Design the main half of a split wheel rim for an indoor robot. It carries 204 N and up to 9.6 N·m. Sizes are in mm from the wheel's mid-plane, positive outward.

- **Axle:** 12.66 diameter, ending at +6 with a 1/4-20 thread. A cross pin, 3.175 x 25.4, lies at -10.
- **Tyre:** 31 wide, with an inner tube. Its beads sit on 86 diameter, between 96 diameter flanges 21 apart.
- **Clamp ring:** a separate ring holds the inboard bead. It meets this part at -7, has an 82 bore 1.5 deep for centring, and six #6-32 threads at radius 37.
- **Valve:** its 6 mm stem leaves the tube at the mid-plane, bends outward at radius 29 and ends at +15.5. The pump's chuck is 14 across.

The yearly need is 200.

Nearly every surface is round, so the rim is turned from 6061 bar, then milled for its slots and holes.

The axle enters a blind 12.7 mm bore. A screw through its 3 mm floor clamps the wheel on the axle's end. The cross pin sits in a 3.3 mm slot with 0.6 mm left beyond it, so it carries only torque. At 9.6 N·m each side of the pin sees about 500 N on 20 mm², or 25 MPa.

An 81.9 mm spigot centres the clamp ring. Six screw holes run through a solid outer band, and a pocket between band and hub removes weight, leaving a web at least 4 mm thick.

The valve passes through an 8 mm slot, open toward the ring, so tube and stem slide in together. A 16 mm hole gives the pump's chuck 1 mm all round.

The part in FreeCAD (millimetres):

```python
"""Rim."""

import math

import FreeCAD as App
import Part
from FreeCAD import Vector

CLEAR_QUARTER = 6.8
CLEAR_6 = 3.9
LEAD_IN = 0.5
TRACK = 394
RIM_D, RIM_W, RIM_FLANGE_T, BEAD_D = 96, 26, 2.5, 86
RIM_JOINT, RIM_PILOT_D, RIM_PILOT_L = -7, 82, 1.5
RIM_FACE_D, RIM_FACE, DISH_D, DISH_FLOOR = 84, 11, 56, 9
RIM_POCKET_D, RIM_WEB, HUB_D, HUB_BORE = 62, 5, 28, 12.7
HUB_FLOOR = 6  # the hub screw clamps the floor of the blind bore on the axle's end
RIM_BOLT_R = 37
RIM_BOLTS = 6
VALVE_R = 29
VALVE_HOLE_D = 16
VALVE_SLOT_W = 8
VALVE_SLOT_TOP = 3.5
PIN_AT = 187
PIN_D = 3.175
PIN_SLOT_W = 3.3
PIN_SLOT_FLOOR = PIN_AT + PIN_D / 2 + 0.6 - TRACK / 2  # clear of the pin, which takes only torque


def polar(radius, angle):
    return radius * math.cos(math.radians(angle)), radius * math.sin(math.radians(angle))


RIM_BOLT_AT = [polar(RIM_BOLT_R, (k + 0.5) * 360 / RIM_BOLTS) for k in range(RIM_BOLTS)]


def half_section(points):
    """Half of a round piece, from (radius, z) points."""
    corners = [Vector(r, 0, z) for r, z in points]
    return Part.Face(Part.makePolygon(corners + corners[:1]))


def rim_outside():
    """Radius and z of the rim, from the hub's end to the flange."""
    half, step = RIM_W / 2, RIM_JOINT + RIM_PILOT_L + 0.2
    pilot = RIM_PILOT_D / 2 - 0.05
    return [(HUB_D / 2 - LEAD_IN, -half), (HUB_D / 2, -half + LEAD_IN), (HUB_D / 2, RIM_JOINT), (pilot - LEAD_IN, RIM_JOINT), (pilot, RIM_JOINT + LEAD_IN), (pilot, step),
            (BEAD_D / 2, step), (BEAD_D / 2, half - RIM_FLANGE_T), (RIM_D / 2 - LEAD_IN, half - RIM_FLANGE_T), (RIM_D / 2, half - RIM_FLANGE_T + LEAD_IN)]


def rim_dish():
    """Radius and z of the rim's outer face, from the flange to the screw's hole."""
    return [(RIM_FACE_D / 2 + 1, RIM_W / 2), (RIM_FACE_D / 2 - 1, RIM_FACE), (DISH_D / 2 + 3, RIM_FACE), (DISH_D / 2, DISH_FLOOR), (CLEAR_QUARTER / 2, DISH_FLOOR)]


def rim_bore():
    """Radius and z of the hub's blind bore, from its mouth to the screw's hole."""
    r, mouth = HUB_BORE / 2, -RIM_W / 2
    return [(r + LEAD_IN, mouth), (r, mouth + LEAD_IN), (r, HUB_FLOOR), (CLEAR_QUARTER / 2, HUB_FLOOR)]


def through_hole(x, y, diameter):
    return Part.makeCylinder(diameter / 2, 2 * RIM_W, Vector(x, y, -RIM_W))


half = RIM_W / 2
section = half_section([*rim_outside(), (RIM_D / 2, half - LEAD_IN), (RIM_D / 2 - LEAD_IN, half), *rim_dish(), *rim_bore()[::-1]])
rim = section.revolve(Vector(0, 0, 0), Vector(0, 0, 1), 360)

pocket_base, pocket_depth = Vector(0, 0, RIM_JOINT), RIM_WEB - RIM_JOINT
pocket = Part.makeCylinder(RIM_POCKET_D / 2, pocket_depth, pocket_base)
pocket = pocket.cut(Part.makeCylinder(HUB_D / 2, pocket_depth, pocket_base))
rim = rim.cut(pocket).removeSplitter()

rim = rim.cut(through_hole(VALVE_R, 0, VALVE_HOLE_D))
rim = rim.cut(Part.makeBox(RIM_D / 2, VALVE_SLOT_W, RIM_W, Vector(VALVE_R, -VALVE_SLOT_W / 2, VALVE_SLOT_TOP - RIM_W)))
rim = rim.cut(Part.makeBox(PIN_SLOT_W, HUB_D + 2, RIM_W, Vector(-PIN_SLOT_W / 2, -(HUB_D + 2) / 2, PIN_SLOT_FLOOR - RIM_W)))
for x, y in RIM_BOLT_AT:
    rim = rim.cut(through_hole(x, y, CLEAR_6))

result = rim.removeSplitter()
Part.show(result)
```
